- Fixed side of a 15 A wall switch: takes current from a moving contact to the lamp wire.
- Measured from the centre of the housing's back, x right, y up, z forward.
- Fixed contact: bought silver rivet, 5 mm head 1.2 mm high, 2.5 mm shank, at x -10.3, y 26.8. Its face looks backward, at z 12.05.
- The moving contact rises against it from behind with about 1.3 N.
- Lamp wire: #8-32 screw along x at y 16, z 6.3, head seated at x -15.4, tightened to 1.2 N m.
- Housing: seat for 0.76 mm plate from y 8.8 to 28.7, between a floor at z 1.7 and stops at z 11.3 over y 9 to 21. The cover closes at z 15.3.
- A rubber bumper, 3.5 mm across, stands at x -8.4, y 21.2.
- 500,000 a year, used indoors.

The wire screw sits on a side wall while the contact faces backward over the switch, so the strip must turn a corner between them. One bend does it. A riser 5 mm wide climbs from the end of the screw plate and folds inward as a bracket, its underside at z 13.25. The 1.2 mm contact then faces the moving one at z 12.05.

Placing the riser at the far end of the plate, from y 23.6 to 28.6, keeps it clear of the housing's stops and of the bumper.

The bracket widens round a 2.6 mm hole for the contact's shank, with rounded corners. The plate is 19.7 mm long, which gives it leverage in its seat against the screw's torque.

It is a progressive-die stamping in 0.76 mm brass. An extruded collar, 0.9 mm high, brings the thread to 1.66 mm, or two full turns.

CAD program (FreeCAD, mm):

```python
"""Load terminal."""

import FreeCAD as App
import Part
from FreeCAD import Vector
from math import cos, radians, sin, tan

NO8_D = 4.17
SHOULDER_Z = 21.4
FLOOR = 1.7
BRASS_T, BRASS_R = 0.76, 0.9  # 0.030 in strip, hard temper H04 (yield 435 MPa); with its collar it holds two full threads
PLATE_X = 15.4  # outer face of the screw plates
PLATE_IN, PLATE_END, PLATE_Z = 8.9, 28.6, 11.2  # the plate ends just under the housing's stops, so that the cover closes
SCREW_Y, SCREW_Z = 16, 6.3
COLLAR = 0.9
RISER_W = 5
PIVOT_Z, THROW = 19.5, 25
CAM_L = 8.8
CAM_R = 0.9
CAM_LEAN = 11  # degrees; at OFF a cam on the switch's lever holds the moving contact away from the fixed one
ARM_T = 0.5
ARM_R = 2
ARM_Y = 26.8
ARM_OPEN = 4.5
CONTACT_X, CONTACT_PAD = -10.3, 5.4
BUTTON_H = 1.2
BUTTON_HOLE = 2.6
PLATE_BACK = PLATE_X - BRASS_T
ARM_SLOPE, ARM_FOOT_X = tan(radians(ARM_OPEN)), PLATE_BACK - ARM_T / 2
NOSE_X, NOSE_Z = CAM_L * sin(radians(THROW - CAM_LEAN)), PIVOT_Z - CAM_L * cos(radians(THROW - CAM_LEAN))  # at OFF
ARM_MID_Z = NOSE_Z - (CAM_R + ARM_T / 2) / cos(radians(ARM_OPEN)) - NOSE_X * ARM_SLOPE
ARM_ROOT_X = ARM_FOOT_X - ARM_R - ARM_T / 2
ARM_ROOT_Z = ARM_MID_Z + ARM_ROOT_X * ARM_SLOPE
FIXED_Z = ARM_ROOT_Z + ARM_T / 2 + 2 * BUTTON_H  # underside of the load terminal's bracket
BRACKET_END = CONTACT_X + CONTACT_PAD / 2
BRACKET_PLAN = [(-PLATE_X, PLATE_END - RISER_W), (BRACKET_END, PLATE_END - RISER_W),
                (BRACKET_END, ARM_Y + CONTACT_PAD / 2), (-11.3, ARM_Y + CONTACT_PAD / 2), (-13.1, PLATE_END),
                (-PLATE_X, PLATE_END)]


def upright_edges(shape, corners):
    """Vertical edges of the bracket's plan at the given corners."""
    points = [Vector(x, y, SHOULDER_Z / 2) for x, y in corners]
    return [e for e in shape.Edges if any(e.CenterOfMass.distanceToPoint(p) < 0.001 for p in points)]


# riser and bracket, one bent strip
bend = BRASS_R + BRASS_T  # outside radius
riser_y = PLATE_END - RISER_W
bend_x, bend_z = -PLATE_BACK + BRASS_R, FIXED_Z - BRASS_R  # centre of the bend
diagonal = Vector(-cos(radians(45)), 0, sin(radians(45)))
centre = Vector(bend_x, riser_y, bend_z)
p1 = Vector(-PLATE_X, riser_y, FLOOR)
p2 = Vector(-PLATE_X, riser_y, bend_z)
p3 = Vector(bend_x, riser_y, FIXED_Z + BRASS_T)
p4 = Vector(BRACKET_END, riser_y, FIXED_Z + BRASS_T)
p5 = Vector(BRACKET_END, riser_y, FIXED_Z)
p6 = Vector(bend_x, riser_y, FIXED_Z)
p7 = Vector(-PLATE_BACK, riser_y, bend_z)
p8 = Vector(-PLATE_BACK, riser_y, FLOOR)
profile = Part.Wire([
    Part.LineSegment(p1, p2).toShape(),
    Part.Arc(p2, centre + diagonal * bend, p3).toShape(),
    Part.LineSegment(p3, p4).toShape(),
    Part.LineSegment(p4, p5).toShape(),
    Part.LineSegment(p5, p6).toShape(),
    Part.Arc(p6, centre + diagonal * BRASS_R, p7).toShape(),
    Part.LineSegment(p7, p8).toShape(),
    Part.LineSegment(p8, p1).toShape(),
])
riser = Part.Face(profile).extrude(Vector(0, 2 * RISER_W, 0))

# plan of the bracket, with the hole for the contact button
outline = Part.makePolygon([Vector(x, y, 0) for x, y in BRACKET_PLAN + BRACKET_PLAN[:1]])
plan = Part.Face(outline).extrude(Vector(0, 0, SHOULDER_Z))
plan = plan.makeFillet(2.6, upright_edges(plan, BRACKET_PLAN[1:3]))
plan = plan.makeFillet(1, upright_edges(plan, BRACKET_PLAN[3:4]))
plan = plan.cut(Part.makeCylinder(BUTTON_HOLE / 2, SHOULDER_Z, Vector(CONTACT_X, ARM_Y, 0)))

# screw plate with its collar and #8-32 hole
plate = Part.makeBox(BRASS_T, PLATE_END - PLATE_IN, PLATE_Z - FLOOR, Vector(-PLATE_X, PLATE_IN, FLOOR))
collar = Part.makeCylinder((NO8_D + BRASS_T) / 2, COLLAR, Vector(-PLATE_BACK, SCREW_Y, SCREW_Z), Vector(1, 0, 0))
thread = Part.makeCylinder(NO8_D / 2, BRASS_T + COLLAR, Vector(-PLATE_X, SCREW_Y, SCREW_Z), Vector(1, 0, 0))

result = riser.common(plan).fuse(plate).fuse(collar).cut(thread).removeSplitter()
Part.show(result)
```
